- Needed: 800 a year, two for each robot arm, as end cushions of the wrist's bending joint.
- Seat: a curved channel in an aluminium hub, mean radius 31 mm about the joint's axis, 8 mm wide, 5 mm deep, corners of 3 mm radius, and up to 20 mm long.
- Above the channel there is a 1 mm running gap to the fork, which moves.
- A steel stop 7 mm wide comes along the channel, which is 8.5 mm deep where the stop runs, also under the first 5 mm of the cushion. After 5 mm of squeeze it lands on metal, the step up to the 5 mm depth.
- Blow: about 1.3 J with the heaviest load at 500 mm/s. At 1000 mm/s it is about four times that, and the metal may take the rest.
- Some grease; washing water and coolant can reach it.

With only 5 mm of depth and 5 mm of stroke, this cushion can take the everyday blow but not the fastest one. For 1.3 J over 5 mm the force must rise to 2 × 1.3 / 0.005 = 520 N. On a section of 6.4 × 5 mm that is 16 MPa, which calls for hard urethane rubber, 95 Shore A, in a grade that stands water.

A length of 16 mm makes the stroke 31 % of the piece. The width leaves 1.6 mm in the channel for swelling. At full squeeze, from 16 to 11 mm, the rubber grows by up to 21 % both ways: to 7.7 mm in width, which the channel takes, and by 1.0 mm in height, so it can just touch the fork 1 mm above. It still has room sideways, so it presses only lightly there, and the fork slides at most 5 mm over it. The free end hangs over the deeper part of the channel, where a full squeeze can nip its underside between stop and step. The everyday blow of 1.3 J already takes the whole 5 mm, so after every run into the cushion it must be looked at, and replaced if it is cut.

The shape is a flat arc with 3 mm corners, so it can be cut from 5 mm sheet. It is bonded at the end away from the stop. At 1000 mm/s the stop reaches the metal and dents it, a weakness that a cushion of this size can't remove.

CAD program (OpenSCAD, mm):

```openscad
// J5 buffer.

$fn = 96;

// the bed, and a buffer
radius = 31;
width = 8;
length = 16;
height = 5;
stop_corner = 3;
buffer_room = 1.6;  // lets it swell

arc_steps = 32;

function polar(radius, angle) = radius * [cos(angle), sin(angle)];

function arc(radius, first, last) =
    [for (i = [0:arc_steps]) polar(radius, first + (last - first) * i / arc_steps)];

function stop_angle(length) = length / radius * 180 / PI;

// A band between two radii and two angles about the origin, with rounded corners.
module sector(inner, outer, first, last, corner) {
    offset(r = corner)
        offset(delta = -corner)
            polygon(concat(arc(outer, first, last), arc(inner, last, first)));
}

// A stretch of a stop's bed, made narrower by play.
module stop_band(first, last, play = 0) {
    half = (width - play) / 2;
    sector(radius - half, radius + half, first, last, stop_corner);
}

linear_extrude(height = height)
    stop_band(0, stop_angle(length), buffer_room);
```
